In a robot's elbow a belt pulley drives a reducer's wave generator through a short shaft on two bearings. Datum: the back of the reducer's flange, with the output positive.

- Pulley: 12 mm bore, 4 mm key, from −23.3 to −6 mm. Its end washer has a 2 mm spigot and an M4 × 10 countersunk screw, which must clamp the pulley.
- Main bearing 12 × 28 × 8 mm, from −6 to 2 mm; it takes thrust both ways.
- Shim, 2 to 2.5 mm.
- Wave generator: 12 mm bore, 4 mm key, hub from 2.5 to 19 mm.
- Second bearing 8 × 16 × 5 mm in the reducer's output, from 25 mm, free to float 0.5 mm.
- Belt load 100 N at −18.5 mm; peak torque 1.1 N m; about 4,200 rpm.
- Inside, grease; outside, a dry covered room.
- 500 a year.

One screw should hold the whole stack, so the shaft has a single collar, 16 mm across, at 19 mm. The end screw pulls the pulley, the bearing's inner ring, the shim and the wave generator against it, and no circlip groove is needed.

The shaft ends at −21 mm, 2.3 mm inside the pulley. The washer's 2 mm spigot therefore never bottoms, and the screw clamps the pulley. The pulley's length is 11.98 mm across for a sliding fit; the main bearing's journal is a few microns over 12 mm. A smaller journal at the far end carries the second bearing up to a 10 mm shoulder.

The belt bends the shaft most at the main bearing: 100 N × 16.5 mm on a 12 mm section is 10 MPa. C45 turned from bar is ample and holds the M4 thread and the two keyseats, each 8 mm long and 2.5 mm deep. Blackening keeps rust off.

CAD program (build123d, mm):

```python
"""Input shaft 20."""

import math
from typing import NamedTuple
from build123d import *

LEAD_IN = 0.5
DRILL_POINT = math.tan(math.radians(20))
PITCH = {3: 0.5, 4: 0.7, 5: 0.8, 6: 1.0, 8: 1.0, 12: 1.0}  # M8 and M12 are fine threads
BELT_3_CENTRES = 140


class Reducer(NamedTuple):
    d: float
    flange: float
    body: float
    length: float  # from the back of the flange to the output face
    pcd: float
    screw: int
    angles: tuple
    recess: float  # takes the adapter's spigot
    o_ring: float
    adapter: float
    wave: float
    hub: tuple  # diameter, start, end
    bore: float
    key: float
    out_d: float
    out_thick: float
    out_pcd: float
    out_screw: int
    out_angles: tuple
    pin: tuple  # the dowel that clocks the link: radius, angle, diameter
    proud: float = 2.5  # of the output over the case
    cup: float = 0  # how far the flexspline reaches into the output


class Belt(NamedTuple):
    pitch: float
    teeth: int
    width: float
    centres: float
    tooth: tuple  # width, height
    groove: tuple  # the pulley's HTD form: radius, depth, tip radius
    cord: float  # from the pulley's rim to the pitch line
    rim: float  # thickness of the flanges
    screw: int


def evenly(count, start=0.0):
    return tuple(start + 360 * k / count for k in range(count))


SIZE_20 = Reducer(90, 10, 70, 38, 81, 4, evenly(12, 15), 56, 62, 8, 48, (24, 2.5, 19), 12, 4, 54, 13, 34, 5, evenly(8), (22.5, 22.5, 4))
SIZE_17_SLIM = Reducer(70, 7, 54, 24, 62, 3, evenly(8), 46, 49, 4, 41, (16, 2.5, 12), 8, 2, 36, 9, 20, 3, evenly(8), (14.5, 22.5, 3))
SPIGOT = 2
WAVE_START = 2.5
BELT_3 = Belt(5, 24, 9, BELT_3_CENTRES, (3.05, 2.06), (1.6, 2.2, 0.5), 0.57, 1.5, 4)  # 400-5M-9, 100 N on the shafts
INPUT_BEARING, PILOT_BEARING = {SIZE_20: (12, 28, 8), SIZE_17_SLIM: (8, 16, 5)}, {SIZE_20: (8, 16, 5), SIZE_17_SLIM: (5, 11, 5)}
PULLEY_GAP = {SIZE_20: 4.2, SIZE_17_SLIM: 1}
JOURNAL_GRIP = 0.015


def facing(way, x=0.0, y=0.0, z=0.0):
    """The plane through a point that looks along "+X", "-Y" and so on."""
    normal = [0, 0, 0]
    normal["XYZ".index(way[1])] = 1 if way[0] == "+" else -1
    return Plane((x, y, z), x_dir=(0, 1, 0) if way[1] == "X" else (1, 0, 0), z_dir=normal)


def revolved(points):
    """A solid of revolution about z through (radius, z) points."""
    with BuildPart() as part:
        with BuildSketch(Plane.XZ):
            Polygon(*[p for p, q in zip(points, [*points[1:], points[0]]) if math.dist(p, q) > 1e-6], align=None)
        revolve(axis=Axis.Z)
    return part.part


class Holes(NamedTuple):
    """A pattern of like holes that go into a plane."""

    plane: Plane
    spots: list
    d: float  # the thread's size if tapped
    depth: float
    kind: str = "drilled"  # or "tapped", "reamed", "faced" (flat at the bottom)
    blind: bool = False
    head: tuple = ()  # counterbore (diameter, depth) or countersink (diameter,)
    above: float = 0.6  # metal over the plane that the hole also passes
    run_out: float = 3  # pitches drilled under a blind thread
    point: float = DRILL_POINT

    @property
    def pitch(self):
        return PITCH[self.d]

    @property
    def drill_d(self):
        return self.d - self.pitch if self.kind == "tapped" else round(self.d - 0.2, 1) if self.kind == "reamed" else self.d

    @property
    def drill_depth(self):
        return self.depth + self.blind * (self.run_out * self.pitch if self.kind == "tapped" else self.kind == "reamed")

    def places(self, lift=0.0):
        return [self.plane.location * Pos(u, v, lift) for u, v in self.spots]

    def threads(self):
        return [{"male": False, "d": self.d, "pitch": self.pitch, "from": list(p.position), "to": list(q.position)}
                for p, q in zip(self.places(), self.places(-self.depth))]

    def cutters(self):
        r, core, above = self.d / 2, self.drill_d / 2, self.above
        if len(self.head) == 2:
            mouth = [(self.head[0] / 2, above), (self.head[0] / 2, -self.head[1]), (r, -self.head[1])]
        else:
            mouth = [(self.head[0] / 2 + above, above), (r, r - self.head[0] / 2)] if self.head else [(r, above)]
        end = [(core, -self.depth), (core, -self.drill_depth), (0, -self.drill_depth - self.point * core)] if self.blind else [(0, -self.depth)]
        cutter = revolved([(0, above), *mouth, (r, -self.depth), *end])
        return [place * cutter for place in self.places()]


class Pocket(NamedTuple):
    plane: Plane
    size: tuple
    r: float
    depth: float

    def cutters(self):
        with BuildPart() as part:
            with BuildSketch(self.plane):
                RectangleRounded(*self.size, self.r)
            extrude(amount=-self.depth)
        return [part.part]


def tapped(plane, spots, size, depth, blind=True):
    return Holes(plane, spots, size, depth, "tapped", blind)


def machine(*features):
    for feature in features:
        add(feature.cutters(), mode=Mode.SUBTRACT)


def stepped(steps, inside=False, lead_in=LEAD_IN):
    """The (radius, z) line of a turned face from (diameter, from, to) steps, with its outer corners chamfered."""
    sign, line = (-1 if inside else 1), []
    for k, (d, z0, z1) in enumerate(steps):
        for z, way, near in ((z0, 1, k - 1), (z1, -1, k + 1)):
            rise = sign * (d - steps[near][0]) / 2 if 0 <= near < len(steps) else 9
            c = min(lead_in, rise / 2, (z1 - z0) / 4)
            line += [(d / 2 - sign * c, z), (d / 2, z + way * c)][::way] if rise > 0.3 else [(d / 2, z)]
    return line


class Turned(NamedTuple):
    """The outside and the bore of a lathe piece, as steps from its lowest z up."""

    outside: list
    inside: list = []
    lead_in: float = LEAD_IN

    @property
    def outer(self):
        return stepped(self.outside, False, self.lead_in)

    @property
    def inner(self):
        return stepped(self.inside, True, self.lead_in)


def turn(piece):
    with BuildSketch(Plane.XZ) as section:
        line = piece.outer + (piece.inner[::-1] or [(0, piece.outside[-1][2]), (0, piece.outside[0][1])])
        Polygon(*[p for p, q in zip(line, [*line[1:], line[0]]) if math.dist(p, q) > 1e-6], align=None)
    revolve(Plane.XZ * section.sketch_local.face(), Axis.Z)


def turned_piece(shape, cuts):
    with BuildPart() as piece:
        turn(shape)
        machine(*cuts)
    return piece.part


def bearing_end(size):
    """Where the input bearing stops on the lip of its housing."""
    return SPIGOT - INPUT_BEARING[size][2]


def pulley_start(size):
    """Where the pulley's inner flange begins, outside the input housing."""
    return -size.adapter - PULLEY_GAP[size]


def pulley_end(size, belt):
    return pulley_start(size) - belt.rim - belt.width - 0.6


def key_length(size):
    return size.key + 4


def key_depth(width):
    """How deep a DIN 6885 key sits in its shaft."""
    return {2: 1.2, 3: 1.8, 4: 2.5, 5: 3}[width]


def key_planes(size, belt):
    """The shaft's surface over the middle of the wave generator's key and of the pulley's."""
    heights = (WAVE_START + 1 + key_length(size) / 2, (bearing_end(size) + pulley_end(size, belt) + 2.3) / 2)
    return [Plane((size.bore / 2, 0, z), x_dir=(0, 0, 1), z_dir=(1, 0, 0)) for z in heights]


def input_shaft(size, belt):
    """Its end screw clamps the pulley, the bearing's inner ring, the shim and the wave generator against the collar."""
    d, end, pilot, floor = size.bore, pulley_end(size, belt) + 2.3, PILOT_BEARING[size], size.length - size.out_thick
    shape = Turned([(d - 0.02, end, bearing_end(size)), (d + JOURNAL_GRIP / 2, bearing_end(size), size.hub[2]), (d + 4, size.hub[2], floor - 1),
                    (pilot[0] + 2, floor - 1, floor), (pilot[0] + JOURNAL_GRIP / 2, floor, floor + pilot[2] - 0.5)], [], 0.3)
    seats = [Pocket(plane, (key_length(size), size.key), size.key / 2 - 0.005, key_depth(size.key)) for plane in key_planes(size, belt)]
    return shape, [*seats, tapped(facing("-Z", z=end), [(0, 0)], belt.screw, 8)]


result = turned_piece(*input_shaft(SIZE_20, BELT_3))
```
